The right track of a small robot needs a guard over the gap between its upper and lower runs. The guard also carries a rub rail.

Datum: the rear of two M6 posts, seen from the side.
- Front post: 264 mm ahead, 4 mm lower.
- Rail: a bar 19 mm high on the outer face, its middle 27 mm above the datum. It has five blind M3 threads, at 24, 79, 134, 189 and 244 mm ahead.
- The track's cleats pass 3 mm behind the inner face; nothing may stand out there.
- A key must reach two 14 mm screw heads in the hull, 18 mm behind and 25 mm below the datum, and 82 mm ahead and 12 mm below. An 18 mm cap, 106 mm ahead and 19 mm below, stays free.
- A side knock of 275 N on the rail, midway between the posts.
- 100 a year, for outdoor use.

A flat sheet is enough, because the rail stiffens it lengthwise. I cut it by laser from 3 mm 6061-T6 and countersink it in a jig.

The rail's threads are blind, so its M3 screws come from behind. Their heads are 1.9 mm deep and sink fully into the sheet, which leaves the 3 mm to the cleats untouched.

The lower edge follows what must stay free. A lobe hangs down round each post. Between them the edge rises to 2 mm below the datum over the second clamp screw and the cap, then to 11 mm above it further forward. At the rear it stops 2 mm above the first screw head.

The knock bends the sheet at the posts. Half of 275 N, 31 mm above the front post, gives 4.3 N·m; across the 37 mm of metal beside the hole that is about 75 MPa. Two slanted slots pierce the sheet near the rear post.

CAD program (CadQuery, mm):

```python
"""Skirt right, seen from outside: x runs forward and y up from the drive sprocket's axis, so the rear post, the brief's datum, stands at (126, 35). z = 0 is the inner face."""

import cadquery as cq

T3 = 3.04
SKIRT_POSTS = ((126, 35), (390, 31))
RAIL_Z = 62
RAIL_SCREWS = (150, 205, 260, 315, 370)  # from behind, into blind holes
CLEAR = {3: 3.4, 4: 4.5, 5: 5.5, 6: 6.6, 8: 9}
SUNK = 2.24  # head of ISO 10642, in diameters


def outline(*corners):
    """A plate through corners (x, y, radius)."""
    plate = cq.Workplane("XY").polyline([c[:2] for c in corners]).close().extrude(T3)
    for x, y, r in corners:
        plate = plate.edges(cq.selectors.NearestToPointSelector((x, y, T3 / 2))).fillet(r)
    return plate


def make_skirt():
    (rear, _), (front, _) = SKIRT_POSTS
    skirt = outline((rear - 22, 70, 2), (rear - 20, 19, 16), (rear + 16, 19, 12), (rear + 24, 33, 4), (246, 33, 4), (268, 46, 4), (front - 24, 46, 4),
                    (front - 12, 17, 10), (front + 24, 17, 14), (front + 28, 56, 4), (front - 10, 70, 20))
    skirt = (
        skirt.faces(">Z").workplane(origin=(0, 0, 0))
        .pushPoints([(174, 45), (210, 45)]).slot2D(14 + 9, 9, -35).cutThruAll()
    )
    skirt = skirt.faces(">Z").workplane(origin=(0, 0, 0)).pushPoints(SKIRT_POSTS).hole(CLEAR[6])
    # y points down on the inner face
    return (
        skirt.faces("<Z").workplane(origin=(0, 0, 0))
        .pushPoints([(x, -RAIL_Z) for x in RAIL_SCREWS])
        .cskHole(CLEAR[3], SUNK * 3, 90)
    )


result = make_skirt()
```
